Job: fasten the top frame of a kitchen trolley to its four posts. Datum is the post's axis. The frame's inner faces stand 16 mm away on two sides and meet in a 26 mm radius; they are mild steel, 4 mm thick. The post's flat 19 mm end comes up from below and takes an M6 screw. The screw has a neck 5.3 mm in diameter and 2 mm long under a 14.5 mm head, and a removable board rests on that head.

The posts come in welded pairs, joined by basket rails that run along y. Across the rails each post must be held within 0.7 mm, or the baskets bind. Along them, allow at least 1.5 mm either way for welding error. Each corner carries up to 100 N from the board and a quarter of a 75 N sideways push. We need 120,000 a year, preferably all from one tool.

One flat plate, blanked and pierced in a small die, does all four corners. It is 2 mm S235, the length of the screw's neck, so the thread begins just where the post does. The board's weight passes through screw head and plate straight into the post, so the plate hardly bends.

Two edges, each with about 47 mm of straight, lie against the frame's inner faces and are welded there. The 26 mm corner fits the frame's bend, and the third side cuts off metal that would do nothing.

The hole is a slot, 6.6 x 9 mm. Round the 5.3 mm neck it gives 0.65 mm either way across the rails and 1.85 along them. A round 9 mm hole would give 1.85 both ways and let the baskets bind.

The outline is symmetrical about its diagonal but the slot isn't, so two of the four plates are turned over to bring every slot along the rails.

The model, in CadQuery:

```python
"""Corner plate. Two of the four are turned over, so that every slot runs along the rails."""

import cadquery as cq

POST_X = 275
FRAME_L = 590
FRAME_R = 30
BAR_T = 4
PLATE_LEG, PLATE_T, PLATE_TIP, PLATE_R = 80, 2, 5, 1.5
SLOT_W, SLOT_L = 6.6, 9  # along the rails: its width spaces the pairs of posts for the baskets, its length takes up the weldments' error


def corner_outline(reach, radius, leg):
    """Corners (x, y, radius) of a five-sided plate whose two legs lie at reach from a post's axis."""
    far = PLATE_TIP - leg
    return [(reach + x, reach + y, r) for x, y, r in
            [(0, 0, radius), (far, 0, PLATE_R), (far, -PLATE_TIP, PLATE_R), (-PLATE_TIP, far, PLATE_R), (0, far, PLATE_R)]]


PLATE_OUTLINE = corner_outline(FRAME_L / 2 - BAR_T - POST_X, FRAME_R - BAR_T, PLATE_LEG)


def blank(corners, thickness):
    plate = cq.Workplane("XY").polyline([corner[:2] for corner in corners]).close().extrude(thickness)
    for x, y, r in corners:
        plate = plate.edges(cq.selectors.NearestToPointSelector((x, y, thickness / 2))).fillet(r)
    return plate


slot = cq.Workplane("XY").slot2D(SLOT_L, SLOT_W, 90).extrude(PLATE_T)
plate = blank(PLATE_OUTLINE, PLATE_T).cut(slot)

result = plate
```
